- Job: central housing of a small servo; carries the motor and the lower shaft supports.
- Datum: x from mid-length toward the lead, z up from the heads of the case screws, which stand 0.6 mm below the bottom cover.
- Covers, 40 x 21 mm, meet it at z 7.9 and 23.6. Four 1.8 mm screws pass at x ±18.1, y ±8.6.
- Motor 16 x 18 mm, upright at x -10.05, face at z 22: 5 mm boss, M1.6 threads at y ±5.5, 1.6 mm locating hole at x -15.55. Its pinion reaches z 26.5.
- Output bearing 13 x 3.5 mm at x 9.5, top at z 23.6, 210 N. A 10 mm square potentiometer sits beneath, face at z 18.5: 4.5 mm bush, and an ear held up against z 15 at x 2.5 by a thread-forming screw, 1.8 x 5 mm.
- Bushes 3.6 x 2 mm, 3.64 mm over the knurl, pressed in: tops at z 24.7 (x -1.5, 150 N) and z 30.1 (x -10.5). A wheel with an 8.2 mm bore turns around the second.
- A 14.8 mm wheel turns at x -1.5, z 24.8 to 25.8.
- Board: top at z 3.8, edges at y ±8.7, held down here.
- Lead leaves at z 9.5 in a rubber grommet; its neck, 5.8 x 3.5 mm, is to be squeezed by 0.3 mm each way.
- 100,000 a year.

One piece should set all these positions, so that one tool sets the spacing of the shafts. I mould it in PA6-GF30, stiff enough for the bearing loads, as a cup open below with 1.2 mm walls and half a degree of draft. Its floor is a 1.6 mm deck for the motor.

The upper bush stands directly over the motor pinion, so a hood of 3.7 mm radius rises around the pinion and holds the bush in its roof. It clears the 8.2 mm bore by 0.4 mm and is open toward the 14.8 mm wheel. A peg enters the motor's locating hole, so the motor fits one way round.

The bearing sits in a cup with a full round seat, 0.04 mm tight. A bulkhead from wall to wall stiffens the deck under the bush that takes 150 N. Four ribs reach below the rim to hold the board's edges. Lips on the upper rim guide the cover, and a notch in the lower rim lets the lead out.

The model, in build123d:

```python
"""Middle case."""

import math
from build123d import *

CASE_L, CASE_W, CASE_R = 40, 21, 1
WALL, INSIDE_R = 1.2, 0.3
DRAFT, LEAD_IN = 0.5, 0.3
Z_LOW_SEAM = 7.9
Z_HIGH_SEAM = 23.6
SLIT_L, SLIT_H = 24.8, 0.3  # prising slits in the lower seam
LIP_H, LIP_T, LIP_PLAY = 0.8, 0.8, 0.05
GUIDE_H, GUIDE_T = 2.6, 1.1  # the side lips guide the top cover before its bushes meet the pins
LAP_INSET, LAP_WALL = 0.9, 1.5  # the bottom cover's sides carry a lip
SCREW_X, SCREW_Y = 18.1, 8.6
POT_SCREW_L = 5
SCREW_CLEAR = 2
SCREW_PILOT = 1.5
POST_R = 1.9
CORNERS = [(sx * SCREW_X, sy * SCREW_Y) for sx in (1, -1) for sy in (-1, 1)]
STAGES = [(9, 48, 0.3), (11, 49, 0.3), (9, 36, 0.4), (10, 34, 0.5)]
CENTRES = [(pinion + wheel) * module / 2 for pinion, wheel, module in STAGES]
OUTPUT_X = 9.5
CENTRE_X = OUTPUT_X - CENTRES[3]
SECOND_X = CENTRE_X - CENTRES[1]  # gear 2 stands over the motor
MOTOR_X = CENTRE_X - CENTRES[0]
Z_WHEEL = [24.8, 26.3, 33.3, 28.6]  # undersides, 0.5 clear of what turns beneath
Z_GEARS_TOP = 36
END_PLAY = 0.1
PINION_2_L = 5.8
Z_PINION_2 = Z_GEARS_TOP - PINION_2_L
BUSH_D = 3.6
BUSH_L = 2
BUSH_PROUD = 0.2
BUSH_BOSS_R = 2.9
Z_LOW_BUSH = Z_WHEEL[0] - END_PLAY - BUSH_L
Z_HOOD_BUSH = Z_PINION_2 - END_PLAY - BUSH_L
BEARING_D = 13
BEARING_W = 3.5
SEAT_PRESS = 0.04
RELIEF_D = 11.6
RELIEF_H = 0.2
Z_LOW_BEARING = Z_HIGH_SEAM - BEARING_W
SEAT_R = BEARING_D / 2 + WALL
Z_DECK = 22
MOTOR_BOSS_D = 5
MOTOR_SCREW_Y = 5.5
MOTOR_SCREW_D = 1.6
PEG_X, PEG_D, PEG_L = -5.5, 1.5, 1.6  # enters the one locating hole in the motor's face, which fixes its polarity
HOOD_R, HOOD_OPEN_X, Z_HOOD_ROOM, Z_HOOD = 3.7, -9.1, 26.9, Z_HOOD_BUSH + BUSH_L - BUSH_PROUD
BULKHEAD_X, BULKHEAD_T, BULKHEAD_H, RIB_T = -1.2, 0.9, 8, 0.9
Z_POT = 18.5  # the underside of the lower bearing's cup
POT_W = 10
POT_BUSH_D = 4.5
POT_EAR_X, POT_EAR_T, POT_EAR_DROP = -7, 1, 3.5
BOARD_T = 0.8
Z_BOARD = 3
Z_BOARD_TOP = Z_BOARD + BOARD_T
CLAMP_X = (BULKHEAD_X, 14.4)
CLAMP_Y = 7.3
Z_LEAD = 9.5
NECK_W, NECK_H = 5.5, 2 * (Z_LEAD - Z_LOW_SEAM)  # the notch in the case
UP = (Align.CENTER, Align.CENTER, Align.MIN)
DOWN = (Align.CENTER, Align.CENTER, Align.MAX)


def level(z):
    return Plane.XY.offset(z)


def drafted(plan, z_from, z_to, angle=DRAFT):
    """The plan, extruded from one height to another and narrowing by the draft."""
    way = Vector(0, 0, math.copysign(1, z_to - z_from))
    with BuildPart() as prism:
        for face in plan.faces():
            with BuildPart() as one:
                extrude(level(z_from) * face, amount=abs(z_to - z_from), dir=way)
                draft([f for f in one.faces() if abs(f.normal_at().Z) < 0.5], Plane((0, 0, z_from), z_dir=way), angle)
    return prism.part


def turned(corners):
    """A body of revolution about Z, from corners (radius, z)."""
    with BuildPart() as body:
        with BuildSketch(Plane.XZ):
            with BuildLine():
                Polyline(*corners, close=True)
            make_face()
        revolve(axis=Axis.Z)
    return body.part


def case_plan(inset=0):
    with BuildSketch() as plan:
        RectangleRounded(CASE_L - 2 * inset, CASE_W - 2 * inset, max(CASE_R - inset, 0.5))
    return plan.sketch


def corner_plan(radius):
    """Four rounded squares that reach from each screw out over its corner."""
    with BuildSketch() as plan:
        with Locations(*[(x + math.copysign(radius, x), y + math.copysign(radius, y)) for x, y in CORNERS]):
            RectangleRounded(4 * radius, 4 * radius, radius)
    return plan.sketch


def case_room(z_rim, z_floor, side=WALL):
    """The room between the walls and the four screw posts"""
    with BuildSketch() as plan:
        Rectangle(CASE_L - 2 * WALL, CASE_W - 2 * side)
        add(corner_plan(POST_R), mode=Mode.SUBTRACT)
        fillet([v for v in plan.vertices() if abs(v.X) > CASE_L / 2 - WALL - 0.01 or abs(v.Y) > CASE_W / 2 - side - 0.01], INSIDE_R + 0.08)
    with BuildPart() as room:
        add(drafted(plan.sketch, z_rim, z_floor))
        fillet(room.edges().filter_by_position(Axis.Z, z_floor - 0.01, z_floor + 0.01), INSIDE_R)
    return room.part


def low_lip_plan(play=0):
    """The half-lap of the lower seam, along both sides."""
    with BuildSketch() as plan:
        Rectangle(2 * (SCREW_X - POST_R - 0.5 + play), CASE_W - 2 * (LAP_INSET - play))
    return plan.sketch


def bearing_seat(z_mouth, way):
    """The room for an outer ring, from its mouth upward (way 1) or downward (-1): lead-in, full round seat, and relief under the inner ring."""
    r, relief = (BEARING_D - SEAT_PRESS) / 2, RELIEF_D / 2
    corners = [(0, 0), (r + LEAD_IN, 0), (r, LEAD_IN), (r, BEARING_W), (relief, BEARING_W), (relief, BEARING_W + RELIEF_H), (0, BEARING_W + RELIEF_H)]
    return turned([(radius, z_mouth + way * depth) for radius, depth in corners])


def bush_seat(z_mouth, way):
    """The room for a pin bush, likewise."""
    r, depth = BUSH_D / 2, BUSH_L - BUSH_PROUD
    return turned([(radius, z_mouth + way * z) for radius, z in ((0, 0), (r + 0.2, 0), (r, LEAD_IN), (r, depth), (0, depth))])


def clamp_plan():
    """Where the board's two long edges are clamped."""
    with BuildSketch() as plan:
        with Locations(*[(x, CLAMP_Y) for x in CLAMP_X]):
            Rectangle(WALL, CASE_W / 2 - LAP_INSET - CLAMP_Y, align=(Align.CENTER, Align.MIN))
        mirror(about=Plane.XZ)
    return plan.sketch


with BuildPart() as case:
    # a cup, open below; its floor is the gear deck
    add(drafted(case_plan(), Z_LOW_SEAM, Z_HIGH_SEAM))
    add(case_room(Z_LOW_SEAM, Z_DECK), mode=Mode.SUBTRACT)
    extrude(level(Z_LOW_SEAM) * low_lip_plan(LIP_PLAY), amount=LIP_H + 0.1, mode=Mode.SUBTRACT)  # rebate for the bottom cover's lips
    # lips that guide and locate the top cover
    with BuildSketch(mode=Mode.PRIVATE) as side_lips:
        with GridLocations(0, CASE_W - 2 * (WALL + LIP_PLAY) - GUIDE_T, 1, 2):
            Rectangle(2 * (SCREW_X - POST_R - 0.5), GUIDE_T)
    with BuildPart() as guides:
        add(drafted(side_lips.sketch, Z_HIGH_SEAM, Z_HIGH_SEAM + GUIDE_H, 1))
        chamfer([e for e in guides.edges().group_by(Axis.Z)[-1] if abs(e.center().Y) > CASE_W / 2 - WALL - GUIDE_T / 4], LEAD_IN)
    with BuildSketch(mode=Mode.PRIVATE) as end_lips:
        with GridLocations(CASE_L - 2 * (WALL + LIP_PLAY) - LIP_T, 0, 2, 1):
            Rectangle(LIP_T, 2 * (SCREW_Y - POST_R - 0.5))
    add(drafted(end_lips.sketch, Z_HIGH_SEAM, Z_HIGH_SEAM + LIP_H, 5))
    # hood over the motor pinion, open toward gear 1; its roof holds the lower bush of gear 2
    with BuildSketch(mode=Mode.PRIVATE) as hood:
        with Locations((SECOND_X, 0)):
            Circle(HOOD_R)
        with Locations((HOOD_OPEN_X, 0)):
            Rectangle(HOOD_R, 2 * HOOD_R, align=(Align.MIN, Align.CENTER), mode=Mode.SUBTRACT)
    add(drafted(hood.sketch, Z_HIGH_SEAM, Z_HOOD))
    with Locations((MOTOR_X, 0, Z_DECK)):
        Cone(MOTOR_BOSS_D / 2 + 0.05, MOTOR_BOSS_D / 2, Z_HOOD_ROOM - Z_DECK, align=UP, mode=Mode.SUBTRACT)
        Cone(MOTOR_BOSS_D / 2 + LEAD_IN, MOTOR_BOSS_D / 2, LEAD_IN, align=UP, mode=Mode.SUBTRACT)
        with GridLocations(0, 2 * MOTOR_SCREW_Y, 1, 2):
            Cylinder(MOTOR_SCREW_D / 2 + 0.1, Z_HIGH_SEAM - Z_DECK, align=UP, mode=Mode.SUBTRACT)
    with Locations((MOTOR_X, 0, Z_HOOD_ROOM)):
        Cone(MOTOR_BOSS_D / 2, MOTOR_BOSS_D / 2 - 0.05, Z_HOOD - Z_HOOD_ROOM, align=UP)
    with Locations((SECOND_X, 0)):
        add(bush_seat(Z_HOOD, -1), mode=Mode.SUBTRACT)
    # boss for the centre pin's bush
    with Locations((CENTRE_X, 0, Z_LOW_BUSH + BUSH_L - BUSH_PROUD)):
        Cylinder(BUSH_BOSS_R, BUSH_L - BUSH_PROUD, align=DOWN)
        add(bush_seat(0, -1), mode=Mode.SUBTRACT)
    # under the deck: the motor's peg and bulkhead
    with BuildPart() as peg:
        with Locations((MOTOR_X + PEG_X, 0, Z_DECK)):
            Cylinder(PEG_D / 2, PEG_L, align=DOWN)
        chamfer(peg.edges().sort_by(Axis.Z)[0], LEAD_IN)
    with BuildSketch(mode=Mode.PRIVATE) as bulkhead:
        with Locations((BULKHEAD_X, 0)):
            Rectangle(BULKHEAD_T + 0.1, CASE_W - WALL)
    add(drafted(bulkhead.sketch, Z_DECK, Z_DECK - BULKHEAD_H))
    # the lower bearing's cup; the potentiometer's cheeks, tied to the walls, and its screw boss
    with Locations((OUTPUT_X, 0, Z_POT)):
        Cone(SEAT_R - 0.05, SEAT_R, Z_DECK - Z_POT, align=UP)
    with BuildSketch(mode=Mode.PRIVATE) as pocket:
        with Locations((OUTPUT_X, 0)):
            with GridLocations(0, POT_W + RIB_T + 0.2, 1, 2):
                Rectangle(POT_W - 1, RIB_T + 0.1)
            with GridLocations(0, (POT_W + CASE_W) / 2, 1, 2):
                Rectangle(RIB_T + 0.1, (CASE_W - POT_W) / 2 - WALL)
        with Locations((OUTPUT_X + POT_EAR_X, 0)):
            Circle(POST_R)
    add(drafted(pocket.sketch, Z_DECK, Z_POT - POT_EAR_DROP))
    with Locations((OUTPUT_X + POT_EAR_X, 0, Z_POT - POT_EAR_DROP)):
        Cylinder(SCREW_PILOT / 2, POT_SCREW_L - POT_EAR_T + 0.5, align=UP, mode=Mode.SUBTRACT)
        Cone(SCREW_CLEAR / 2, SCREW_PILOT / 2, LEAD_IN, align=UP, mode=Mode.SUBTRACT)
    with Locations((OUTPUT_X, 0)):
        add(bearing_seat(Z_HIGH_SEAM, -1), mode=Mode.SUBTRACT)
    with Locations((OUTPUT_X, 0, Z_POT)):
        Cylinder(POT_BUSH_D / 2 + 0.05, Z_LOW_BEARING - Z_POT, align=UP, mode=Mode.SUBTRACT)
        Cone(POT_BUSH_D / 2 + LEAD_IN, POT_BUSH_D / 2, LEAD_IN, align=UP, mode=Mode.SUBTRACT)
    # screw holes, the grommet's notch and the slits of the lower seam
    with Locations(*[(x, y, Z_LOW_SEAM) for x, y in CORNERS]):
        Cone(SCREW_CLEAR / 2 + 0.1, SCREW_CLEAR / 2 - 0.05, Z_HIGH_SEAM - Z_LOW_SEAM, align=UP, mode=Mode.SUBTRACT)
    with BuildSketch(Plane.YZ.offset(CASE_L / 2)):
        with Locations((0, Z_LEAD)):
            Trapezoid(NECK_W, NECK_H, 88)
    extrude(amount=WALL + 0.5, both=True, mode=Mode.SUBTRACT)
    with Locations((0, 0, Z_LOW_SEAM)):
        Box(SLIT_L, CASE_W + 1, SLIT_H, align=UP, mode=Mode.SUBTRACT)
    # ribs that reach down to the board, stepped back from the bottom cover's sides
    with BuildPart():
        add(drafted(clamp_plan(), Z_DECK, Z_BOARD_TOP))
        with BuildSketch(mode=Mode.PRIVATE) as sides:
            with GridLocations(0, CASE_W - 0.1, 1, 2):
                Rectangle(CASE_L, 2 * (LAP_WALL + 0.2))
        add(drafted(sides.sketch, Z_BOARD_TOP, Z_LOW_SEAM + LIP_H + 0.1), mode=Mode.SUBTRACT)

result = case.part
```
